- Holds 24 insulated 10 kV leads, 6.2 mm thick, upright in front of a transformer's core. They are laid in from the front, ends already fitted.
- Datum: x from the middle limb, y forward from the core's middle.
- Seat: a steel flange, y 103 to 166 mm, with M10 bolts at x ±400, y 138.
- Clear the round ends of the 40 mm wide ties at x ±187.5 and a bolt with a 24 mm wide strap at x 0, all centred at y 138, and M16 nuts at x ±465, y 138. The ties and the strap run back from there to the core.
- Tap leads: three rows of six, 14 mm apart, centred at x -275, -130 and 275, y 220.
- Line leads: x ±7, ±351, ±365, y 255.
- Front closing plate: M10 bolts at x ±200, ±478, y 238.
- Dowels, 6 mm: x ±245, ±305, y 127; x 94, y 138.
- Tank corners: stay inside x + y = 760 mm.
- Oil, 105 °C; 400 a year.

Everything here lies in one plane, so one routed board of 15 mm laminated pressboard does the work: it insulates in oil and is stiff enough to overhang the flange by 104 mm.

Leads with finished ends can't be threaded through holes. Each gets a slot 7 mm wide, open to the front, with a rounded mouth. The line leads' slots start at the front edge. The tap leads lie 35 mm further back, so each row opens into a bay 96 mm wide, and 7 mm of board stays between neighbouring slots.

Three notches 44 mm wide clear the ties and the middle bolt. The board is 836 mm long at the flange, inside the M16 nuts, and widens to 1,000 mm in front of them to reach the outer plate bolts. Its front corners are cut at 45° to x + y = 740 mm; left square, they would strike the tank's corners on the way in.

The part in CadQuery (millimetres):

```python
"""HV cleat. The origin is the brief's, but the front is toward -y: the brief's y 138 is -138 here. z = 0 is the underside, on the flange."""

import cadquery as cq

HV_PITCH = 358
LIMB_PITCH = 375
FLANGE_Y = 138  # line of the holes in the flange
TIE_X = LIMB_PITCH / 2
CLEAT_L = 836
CLEAT_T = 15
CLEAT_IN = 112
CLEAT_OUT = 270
CLEAT_BOLT_X = 400
CLEAT_NOTCH = 44
TAP_X, TAP_Y, TAP_PITCH = (-275, -130, 275), -220, 14  # each coil's row of tap leads
LINE_Y = -255
LEAD_D = 6.2
LEAD_SLOT, SLOT_R, BAY_W, BAY_Y, BAY_R = 7, 2, 96, TAP_Y - 8, 4  # every lead is laid into its slots from the side
HV_CLEAT_L, WING_Y, WING_CORNER, CLEAT_R = 1000, -180, 30, 5  # the cut corners pass the tank's corners
KEEPER_BOLT_XS = (-478, -200, 200, 478)
KEEPER_BOLT_Y = -238
BRIDGE_X = 94
COMB_X = TAP_X[::2]
COMB_Y = -CLEAT_IN - CLEAT_T
DOWEL_D = 6
DOWEL_PITCH = 60
TAPS = 5
CLEAR = {4: 4.5, 6: 6.6, 10: 11, 12: 13.5, 16: 17.5}
SIDES = (-1, 1)
HV_X = (-HV_PITCH, 0, HV_PITCH)
DOWELS = [(x + s * DOWEL_PITCH / 2, COMB_Y) for x in COMB_X for s in SIDES] + [(BRIDGE_X, -FLANGE_Y)]
UPPER_LINE_XS = [x + s * TAP_PITCH / 2 for x in HV_X for s in SIDES]
CLEAT_XS = (-CLEAT_BOLT_X, CLEAT_BOLT_X)
TOP_BOLT_XS = (-TIE_X, 0, TIE_X)  # the ties, and the bolt between them


def cleat_board(notches, *wing):
    """A board on the flange, notched round what else is bolted there; its wings reach out in front of the M16 nuts."""
    end = [(CLEAT_L / 2, -CLEAT_IN), *wing]
    board = (
        cq.Workplane("XY")
        .polyline([*end, *[(-x, y) for x, y in end[::-1]]])
        .close()
        .extrude(CLEAT_T)
        .edges("|Z")
        .fillet(CLEAT_R)
    )
    notch_tools = (
        cq.Workplane("XY")
        .pushPoints([(x, -CLEAT_IN) for x in notches])
        .slot2D(2 * (FLANGE_Y - CLEAT_IN) + CLEAT_NOTCH, CLEAT_NOTCH, 90)
        .extrude(CLEAT_T)
    )
    return (
        board.cut(notch_tools)
        .faces(">Z")
        .workplane(origin=(0, 0, 0))
        .pushPoints([(x, -FLANGE_Y) for x in CLEAT_XS])
        .hole(CLEAR[10])
    )


def lead_slots(depth, points):
    """From a lead at each point to an edge so far toward -y, where its mouth is rounded."""
    half, flare = LEAD_SLOT / 2, LEAD_SLOT / 2 + SLOT_R + 1
    back = LEAD_D / 2 - half
    slot = (
        cq.Workplane("XY")
        .moveTo(-flare, -depth - 1)
        .lineTo(-flare, -depth)
        .lineTo(-half - SLOT_R, -depth)
        .tangentArcPoint((-half, -depth + SLOT_R), relative=False)
        .lineTo(-half, back)
        .tangentArcPoint((half, back), relative=False)
        .lineTo(half, -depth + SLOT_R)
        .tangentArcPoint((half + SLOT_R, -depth), relative=False)
        .lineTo(flare, -depth)
        .lineTo(flare, -depth - 1)
        .close()
        .extrude(CLEAT_T)
        .val()
    )
    return cq.Workplane("XY").pushPoints(points).eachpoint(lambda loc: slot.moved(loc))


def lead_cleat(notches, tap_rows, line_xs):
    """Holds the leads off the flange in slots that open forward: the line leads in its edge, and each coil's tap leads at the back of a bay."""
    tip = HV_CLEAT_L / 2
    board = cleat_board(
        notches,
        (CLEAT_L / 2, WING_Y),
        (tip, WING_Y),
        (tip, WING_CORNER - CLEAT_OUT),
        (tip - WING_CORNER, -CLEAT_OUT),
    )
    bays = (
        cq.Workplane("XY")
        .pushPoints([(x, BAY_Y - CLEAT_OUT / 2) for x in tap_rows])
        .rect(BAY_W, CLEAT_OUT)
        .extrude(CLEAT_T)
        .edges("|Z")
        .fillet(BAY_R)
    )
    taps = [(x + (i - TAPS / 2) * TAP_PITCH, TAP_Y) for x in tap_rows for i in range(TAPS + 1)]
    return (
        board.cut(bays)
        .cut(lead_slots(TAP_Y - BAY_Y, taps))
        .cut(lead_slots(CLEAT_OUT + LINE_Y, [(x, LINE_Y) for x in line_xs]))
        .faces(">Z")
        .workplane(origin=(0, 0, 0))
        .pushPoints([(x, KEEPER_BOLT_Y) for x in KEEPER_BOLT_XS])
        .hole(CLEAR[10])
    )


cleat = lead_cleat(TOP_BOLT_XS, TAP_X, UPPER_LINE_XS)

result = cleat.faces(">Z").workplane(origin=(0, 0, 0)).pushPoints(DOWELS).hole(DOWEL_D)
```
